- Job: joins a robot's floor cables to its internal harness, and houses a circuit board under its own sealed cover.
- Datum: centre of four M8 taps, 424 × 110 mm apart, on the vertical pad of the robot's base. The pad has a cable window of 398 × 140 mm. A fifth M8, for an earth strap, sits 212 mm to one side of the datum.
- Front panel: 552 × 246 mm, its centre 27 mm below the datum, held by four M6 at 530 × 180 mm.
- The board's cover lies flat at the bottom and takes 250 × 124 mm, with four M4 at 238 × 80 mm. The board has six M3 posts at 95 × 90 mm spacing.
- The arm's column sweeps past 192 mm above the datum, close over the plugs.
- Chips and coolant spray.
- 1,500 a year.

Everything here is flat or square, so one laser-cut blank of 2 mm sheet steel, folded into a tray, does the job. The tray is 500 mm wide, 246 high and 150 deep; the depth follows from the 124 mm cover that lies in it.

The two sides end in 26 mm lips that carry the panel's clinch nuts. The roof's front edge turns up into a guard 80 mm high, which shields the plugs from the passing column. Roof and floor lap over the sides with a 0.2 mm gap. The corners are welded there, and sealer closes the bend reliefs.

A 360 × 136 mm window in the back lies inside the pad's opening, so cables pass with room to spare. Holes for posts and nuts are cut in the flat. DC01 folds well at a 2 mm inside radius, and powder coating protects it. The coating also insulates, and 400 V passes through the box, so a circle of 20 mm round the earth strap's hole is masked on the inside: there the strap's screw and washer earth the box too.

Two 8 mm holes drain the floor, 225 mm to either side of its middle, clear of the board's cover. The floor lies 80 mm below the window's lower edge, so without them coolant that runs in along the cables could stand that deep, over the cover.

The model, in FreeCAD:

```python
"""Connector box. A folded tray: x across, y up, z away from the base. The origin is on the pad's face, 27 mm below the datum."""

import FreeCAD as App
import Part
from FreeCAD import Vector

FRONT = Vector(1, 0, 0)
LEFT = Vector(0, 1, 0)
UP = Vector(0, 0, 1)


def corners(width, height, x=0, y=0):
    return [(x + i * width / 2, y + j * height / 2) for i, j in ((1, 1), (-1, 1), (-1, -1), (1, -1))]


PAD_W, PAD_H, PAD_RIM = 450, 200, 26
BOX_TAPS = corners(PAD_W - PAD_RIM, 110)
BOND_TAP = [((PAD_RIM - PAD_W) / 2, 0)]  # for the panel's earth strap
SHEET_T = 2
BEND_R = 2
M8_HOLE = 9
CLINCH_HOLE = 8.7
STANDOFF_HOLE = 4.2
BOX_W, BOX_Z, BOX_DEPTH, BOX_LIP = 500, (-50, 196), 150, 26
BOX_H, BOX_MID = BOX_Z[1] - BOX_Z[0], sum(BOX_Z) / 2
BOX_WINDOW = (360, 136)
SEAM_GAP = 0.2
GUARD_H, GUARD_W = 80, 150
BOX_FLOOR = Vector(40, -BOX_H / 2, 72)
PANEL_SPOTS = corners(BOX_W + BOX_LIP + 4, 180)
BOARD_SPOTS = [(x, y) for x in (-95, 0, 95) for y in (-45, 45)]
LID_SPOTS = corners(238, 80)
LID_CLINCH_HOLE = 5.4
DRAIN_HOLES = (Vector(0, -BOX_H / 2, 72), [(-225, 0), (225, 0)], 8)  # to either side of the board's cover
FLOOR_HOLES = [(BOX_FLOOR, BOARD_SPOTS, STANDOFF_HOLE), (BOX_FLOOR, LID_SPOTS, LID_CLINCH_HOLE), DRAIN_HOLES]


def strip(path, t):
    """The section of bent sheet that starts along +x with its thickness toward +z: lengths and (angle, inside radius) in turn."""
    near, far = Vector(0, 0, 0), Vector(0, 0, t)
    place = App.Placement()
    near_side, far_side = [], []
    for step in path:
        if isinstance(step, tuple):
            angle, radius = step
            centre = Vector(0, 0, t + radius if angle > 0 else -radius)
            middle = place * App.Placement(Vector(0, 0, 0), App.Rotation(Vector(0, -1, 0), angle / 2), centre)
            end = place * App.Placement(Vector(0, 0, 0), App.Rotation(Vector(0, -1, 0), angle), centre)
            for p, edges in ((near, near_side), (far, far_side)):
                edges.append(Part.Arc(place.multVec(p), middle.multVec(p), end.multVec(p)).toShape())
        else:
            end = place * App.Placement(Vector(step, 0, 0), App.Rotation())
            for p, edges in ((near, near_side), (far, far_side)):
                edges.append(Part.LineSegment(place.multVec(p), end.multVec(p)).toShape())
        place = end
    first = Part.LineSegment(far, near).toShape()
    last = Part.LineSegment(place.multVec(near), place.multVec(far)).toShape()
    return Part.Face(Part.Wire([first] + near_side + [last] + far_side[::-1]))


def make_guard():
    """The upturned lip that shields the plugs from the column."""
    foot, crest = BOX_W / 2, GUARD_W / 2
    points = [(-foot, 0), (foot, 0), (foot, 12), (crest, GUARD_H), (-crest, GUARD_H), (-foot, 12)]
    outline = Part.makePolygon([Vector(x, y, 0) for x, y in points + points[:1]])
    guard = Part.Face(outline).extrude(Vector(0, 0, SHEET_T))
    crest_edges = [e for e in guard.Edges
                   if abs(abs(e.CenterOfMass.x) - crest) < 0.01 and abs(e.CenterOfMass.y - GUARD_H) < 0.01]
    return guard.makeFillet(120, crest_edges)


set_back, wall = SHEET_T + BEND_R, BOX_DEPTH - 2 * (SHEET_T + BEND_R)
across, high, upward, outward = BOX_W / 2 - set_back, BOX_H / 2 - set_back, (90, BEND_R), (-90, BEND_R)
side, roof = BOX_H / 2 - SHEET_T - SEAM_GAP, BOX_W / 2
walls = [(0, across, high, side, [upward, wall, outward, BOX_LIP - BEND_R]), (180, across, high, side, [upward, wall, outward, BOX_LIP - BEND_R]),
         (90, high, across, roof, [upward, wall, outward]), (270, high, across, roof, [upward, wall + set_back])]

base = Part.makeBox(2 * across, 2 * high, SHEET_T, Vector(-across, -high, 0))
pad_y = PAD_H / 2 - BOX_MID
window = Part.makeBox(BOX_WINDOW[0], BOX_WINDOW[1], SHEET_T, Vector(-BOX_WINDOW[0] / 2, pad_y - BOX_WINDOW[1] / 2, 0))
window = window.makeFillet(20, [e for e in window.Edges if abs(e.CenterOfMass.z - SHEET_T / 2) < 0.01])
cutters = [window]
cutters += [Part.makeCylinder(M8_HOLE / 2, SHEET_T, Vector(x, pad_y + y, 0), UP) for x, y in BOX_TAPS + BOND_TAP]

sheets = []
for angle, start, root, half, path in walls:
    profile = strip(path, SHEET_T)
    profile.translate(Vector(start, -half, 0))
    sheet = profile.extrude(Vector(0, 2 * half, 0))
    # corner relief at both ends of the lower bend
    for y in (root - 1, 1 - root - half):
        sheet = sheet.cut(Part.makeBox(2 * set_back, half, set_back + SHEET_T + 1, Vector(start - 1, y, -1)))
    sheets.append(sheet.rotated(Vector(0, 0, 0), UP, angle))

guard = make_guard().translated(Vector(0, BOX_H / 2 + BEND_R, BOX_DEPTH - SHEET_T))
box = base.multiFuse(sheets + [guard]).removeSplitter()

cutters += [Part.makeCylinder(CLINCH_HOLE / 2, SHEET_T, Vector(x, y, BOX_DEPTH - SHEET_T), UP) for x, y in PANEL_SPOTS]
cutters += [Part.makeCylinder(d / 2, SHEET_T, origin + FRONT * x + UP * y, LEFT)
            for origin, spots, d in FLOOR_HOLES for x, y in spots]

result = box.cut(cutters).removeSplitter()
Part.show(result)
```
